Background: a wing nut closes a hinged clamp jaw. The jaw tilts up to 27 degrees against the bolt as it opens, and the nut would then bear on one edge only. This part goes between nut and jaw and gives the nut a square seat at every angle.

- The jaw's back is 9.6 mm wide, with its long edges rounded to a 2.8 mm radius. Across it runs a round notch of 5 mm radius, 0.9 mm deep.
- A slot 4.2 mm wide passes through the middle of the notch, along the jaw.
- The bolt is M4. The wing nut's base is 8 mm in diameter.
- Up to 375 N passes through.
- The nut's seat may stand no more than 4 mm above the notch's floor, or the bolt runs short of thread.
- It is splashed, and wiped with ethanol.
- 60,000 a year, at the lowest price.

The part is a slice of a cylinder: the round side rocks in the notch and the flat side carries the nut. A radius of 4.9 mm leaves 0.1 mm of play in the 5 mm notch, so it turns without binding.

The flat is 8.5 x 9.6 mm, which supports the whole 8 mm base of the nut and matches the jaw's width. The body is 2.9 mm thick, so the nut sits low and saves thread. Between the slot and the jaw's rounded edges the notch offers only about 18 mm², and 375 N gives 21 MPa, which zinc bears easily.

I die-cast it complete, as a curved face and a hole would need two cuts in bar. The mould parts at the flat side, and the sides taper away from it. The hole is cored, 4.3 mm at the flat and slightly wider at the round side, so no drilling is needed. The piece is tumbled and chrome plated.

CAD program (FreeCAD, mm):

```python
"""Rocker. Its round side, about the y axis, lies in the moving jaw's cradle; its flat side stays square under the wing nut."""

import math

import FreeCAD as App
import Part
from FreeCAD import Vector

DRAFT = 1.5
ARM_W = 9.6
CRADLE_R = 5
CRADLE_PLAY = 0.1
ROCKER_L, ROCKER_T, ROCKER_HOLE = 8.5, 3, 4.3


def rounded_rectangle(length, width, radius, z):
    x, y = length / 2, width / 2
    cx, cy = x - radius, y - radius
    up = Vector(0, 0, 1)
    return Part.Wire([
        Part.makeLine(Vector(x, -cy, z), Vector(x, cy, z)),
        Part.makeCircle(radius, Vector(cx, cy, z), up, 0, 90),
        Part.makeLine(Vector(cx, y, z), Vector(-cx, y, z)),
        Part.makeCircle(radius, Vector(-cx, cy, z), up, 90, 180),
        Part.makeLine(Vector(-x, cy, z), Vector(-x, -cy, z)),
        Part.makeCircle(radius, Vector(-cx, -cy, z), up, 180, 270),
        Part.makeLine(Vector(-cx, -y, z), Vector(cx, -y, z)),
        Part.makeCircle(radius, Vector(cx, -cy, z), up, 270, 360),
    ])


top = ROCKER_T - CRADLE_R
inset = CRADLE_R * math.tan(math.radians(DRAFT))
rocker = Part.makeLoft([
    rounded_rectangle(ROCKER_L, ARM_W, 1, top),
    rounded_rectangle(ROCKER_L - 2 * inset, ARM_W - 2 * inset, 1 - inset, top - CRADLE_R),
], True, True)
rocker = rocker.common(Part.makeCylinder(CRADLE_R - CRADLE_PLAY, 2 * ARM_W, Vector(0, -ARM_W, 0), Vector(0, 1, 0)))

# The hole widens downwards
hole_r = ROCKER_HOLE / 2
hole = Part.makeCone(hole_r, hole_r + CRADLE_R * math.tan(math.radians(2 * DRAFT)), CRADLE_R,
                     Vector(0, 0, top), Vector(0, 0, -1))
rocker = rocker.cut(hole)

result = rocker
Part.show(result)
```
